- Joins a robot's gesturing arm to its slip clutch, and lets the arm's cable pass with its plug fitted: 4.3 × 3.2 mm.
- Datum: outer face of the shoulder's mounting plate, z outward along the axis.
- Two 6801 bearings, 12 mm bore: z −2.5 to 2.5, and 40 to 45. The outer one locates the shaft.
- Arm hub: 12 mm bore, z 46 to 59, with a radial M4 set screw at z 52.5.
- Clutch: plates with 12.3 mm bores and a flat 5.1 mm from the axis, at z −9 to −7 and −19 to −17; a gear turns freely between them; then a spring, to z −19.95, and two M12 × 1 nuts, 6 mm each.
- Loads: 2.5 N m, where the clutch slips; 590 N clutch squeeze, which loose tubes pass on through both inner rings toward the arm; about 6 N of arm weight.
- Slow swings, indoors. 2,000 a year.

The plug measures 5.4 mm across its corners, so the shaft gets a 6 mm bore right through. In a 12 mm shaft that leaves a 3 mm wall, and 2 mm under the flats. At 2.5 N m the round section sees 2,500 × 6/1,908 = 8 MPa in shear, and the flatted thread roughly up to twice that. Strength is no issue, so I choose 303 stainless because it turns well and needs no plating on its fits.

A 15 mm collar, 1 mm long, takes the clutch's squeeze from the outer bearing and keeps the hub off it. The seat beside it is 12.01 mm, tight in that ring. From there to the tail the shaft is 11.98 mm, so the inner bearing floats and slides on easily; a 2 mm taper leads the tight ring on.

The tail carries the M12 × 1 thread and ends at z −33, just past the second nut. One flat drives the clutch plates, and another, from z 48 outward, takes the set screw.

CAD program (OpenSCAD, mm):

```openscad
// Shoulder shaft.

$fn = 96;
eps = 0.01;

THIN = 2;
EDGE = 0.5;
GEAR_FROM = 9;
SHOULDER_BEARING = [12, 14.9, 21, 5];
// interference of the bearings' rings (bores M7, shafts m5), clearance of a floating ring (f6) and of a sliding fit
SEAT_GRIP = 0.01;
FLOAT = 0.02;
SLIDE = 0.04;
JOINT_GAP = 1;
SHAFT_BORE = 6;
SHAFT_COLLAR = 15;
COLLAR_EDGE = 0.3;
SHAFT_FLAT = 5;
SHAFT_STUB = 12;
SHAFT_TAIL = 33;

d = SHOULDER_BEARING[0];
wide = SHOULDER_BEARING[3];
long = 45;
SHAFT_END = long + JOINT_GAP + SHAFT_STUB;

// Half the section; every outer corner is chamfered, the bore's ends too.
module section() {
    bore = SHAFT_BORE / 2;
    floating = (d - FLOAT) / 2;
    tight = (d + SEAT_GRIP) / 2;
    collar = SHAFT_COLLAR / 2;
    stub = (d - SLIDE) / 2;
    seat = long - wide;
    taper = 2;

    polygon([
        [bore + EDGE, -SHAFT_TAIL],
        [floating - EDGE, -SHAFT_TAIL],
        [floating, -SHAFT_TAIL + EDGE],
        // Only the ring next to the collar is tight, and a short taper leads it on; the other one floats.
        [floating, seat - taper],
        [tight - EDGE * (tight - floating) / taper, seat - EDGE],
        [tight, seat + EDGE],
        [tight, long],
        [collar - COLLAR_EDGE, long],
        [collar, long + COLLAR_EDGE],
        [collar, long + JOINT_GAP - COLLAR_EDGE],
        [collar - COLLAR_EDGE, long + JOINT_GAP],
        [stub, long + JOINT_GAP],
        [stub, SHAFT_END - EDGE],
        [stub - EDGE, SHAFT_END],
        [bore + EDGE, SHAFT_END],
        [bore, SHAFT_END - EDGE],
        [bore, -SHAFT_TAIL + EDGE]
    ]);
}

module flat(from, to) {
    translate([SHAFT_FLAT, -d, from])
        cube([d - SHAFT_FLAT, 2 * d, to - from]);
}

// its tail is threaded M12 x 1
difference() {
    rotate_extrude() section();

    // for the clutch plates, and for the hub's set screw
    flat(-SHAFT_TAIL - eps, THIN + 1 - GEAR_FROM);
    flat(SHAFT_END - SHAFT_STUB + 2, SHAFT_END + eps);
}
```
